We need a pin that fastens an arm beam to the disc that swings it, on a robot that pupils build by hand. Zero is the plane midway between the two.

- Beam side: a 4.9 mm hole from 0.1 to 7.9 mm, with counterbores 6.2 mm across and 0.8 mm deep at both ends.
- Disc side: a 4.9 mm hole through a thin web, from 0.9 to 3.1 mm. The recess in front of the web has room for a 6 mm collar. Another disc begins at 4.0 mm.

Two pins, 16 mm apart, carry the lift's stall torque of 0.4 N m, so each takes 25 N across. The pin must hold in both pieces by itself, and go in and come out with less than 15 N, many times over. Yearly need: 20,000.

Each end snaps. It is split, and its lips measure 5.2 mm across at the beam end and 5.1 mm at the disc end against the 4.9 mm hole, so each half bends in by 0.15 mm or 0.1 mm to pass. Ramps of 45 degrees or less on both sides of the lip let it out again. Acetal takes this bending repeatedly, and moulding it lying down, with core pins from both ends, forms lips and slits in one shot.

The disc end is the hard one. It may be only 3.9 mm long, and arms that short would be stiff. So I carry a 2.4 mm window on through the collar, to 1.0 mm past its middle. The springing length becomes 4.9 mm. A closed ring between 1.0 and 2.4 mm on the beam side holds everything together.

The window costs section. In the disc's web about 6.3 mm2 is left, and 25 N on it is 4 MPa in shear, which acetal carries easily. That holds only with the slits square to the beam's length, in line with the load. Turned a quarter, one half takes the 25 N alone, 1.9 mm from the window's end. That is 48 N mm and over 100 MPa in bending, against a yield of about 65 MPa. Nothing on the round pin sets its turn, so the building guide must show it. 
Lips of 5.5 mm at both ends miss the 15 N limit. At the disc end it is 4.4 mm from the lip's crest to the window's end, but over 1.6 mm of that the collar makes each half more than four times as stiff, so each takes about 17.7 N to bend in by 0.3 mm. That strains it by about 6% at the window's end, too much for acetal many times over. On ramps of 45 degrees, with friction of 0.2, the two halves together need about 53 N. The beam end, with 5.0 mm, needs about 17 N. So the lips are lower, and each end has its own sizes. At the beam end they are 5.2 mm across, with back ramps of 45 degrees (LIP_BACK 0.2). Half the bending takes half the force, about 9 N. At the disc end 5.2 mm would still need about 17 N, so the lips are 5.1 mm across there, and a HUB_LIP_BACK of 0.35 keeps the ramps on both sides to 27 degrees or less. Each half then takes a third of 17.7 N, which is 5.9 N, and is strained by about 2%. On a ramp of 27 degrees, with the same friction, the two need 2 x 5.9 x 0.78, or about 9 N. Both forces are estimates, and need a test.

CAD program (CadQuery, mm):

```python
"""Hub pin. The three-quarter pin, whose short end catches behind a disc's web."""

import cadquery as cq

P = 8
GAP = 0.1  # every face stands back so far from the grid
PIN_D, PIN_BORE, COLLAR_D, COLLAR_H = 4.8, 3.0, 5.9, 0.8
LIP_D, LIP_NOSE, LIP_LAND, LIP_BACK = 5.2, 0.4, 0.1, 0.2  # both sides are ramps of 45 degrees or less, so that a pin goes in and comes out again
HUB_LIP_D, HUB_LIP_BACK = 5.1, 0.35  # the disc end is stiffer, so its lip is lower and its ramps are flatter
SLIT_W, SLIT_L, HUB_SLIT_L = 1.0, 6.5, 5.5
PIN_WINDOW, PIN_TIP = 2.4, 1.6  # behind the tip the slit widens, so that each half is a slender spring


def turned(*profile):
    """A solid of revolution about z from (radius, z) corners."""
    return cq.Workplane("XZ").polyline(profile).close().revolve(360, (0, 0, 0), (0, 1, 0))


def pin_window(start, end):
    """Through a pin along y, between two heights."""
    return (
        cq.Workplane("XY")
        .box(PIN_WINDOW, 2 * P, end - start)
        .edges("|Y")
        .fillet(0.4)
        .translate((0, 0, (start + end) / 2))
    )


def pin_end(holes=1, slit=SLIT_L, lip_d=LIP_D, lip_back=LIP_BACK):
    """The slit end of a pin from the middle of its collar along z. Each half has a crescent lip, which passes the hole as the slit closes."""
    r, lip, tip = PIN_D / 2, (lip_d - PIN_D) / 2, holes * P - GAP
    crest = tip - LIP_NOSE - LIP_LAND
    end = turned((0, 0), (COLLAR_D / 2, 0), (COLLAR_D / 2, COLLAR_H), (r, COLLAR_H), (r, tip), (0, tip))
    crescent = turned(
        (0, crest - 2 * lip_back),
        (r - 2 * lip, crest - 2 * lip_back),
        (r, crest),
        (r, crest + LIP_LAND),
        (r - lip - 0.05, tip),
        (0, tip),
    )
    for x in (-lip, lip):
        end = end.union(crescent.translate((x, 0, 0)))
    bore = cq.Workplane("XY").circle(PIN_BORE / 2).extrude(tip)
    slot = cq.Workplane("XY", origin=(0, 0, tip - 2 * PIN_TIP)).rect(SLIT_W, 2 * P).extrude(2 * PIN_TIP + 1)
    return end.cut(bore).cut(slot).cut(pin_window(tip - slit, tip - PIN_TIP))


pin = (
    pin_end(slit=HUB_SLIT_L)
    .union(pin_end(0.5, lip_d=HUB_LIP_D, lip_back=HUB_LIP_BACK).mirror("XY"))
    .cut(pin_window(-PIN_TIP, COLLAR_H + 0.2))
)

result = pin
```
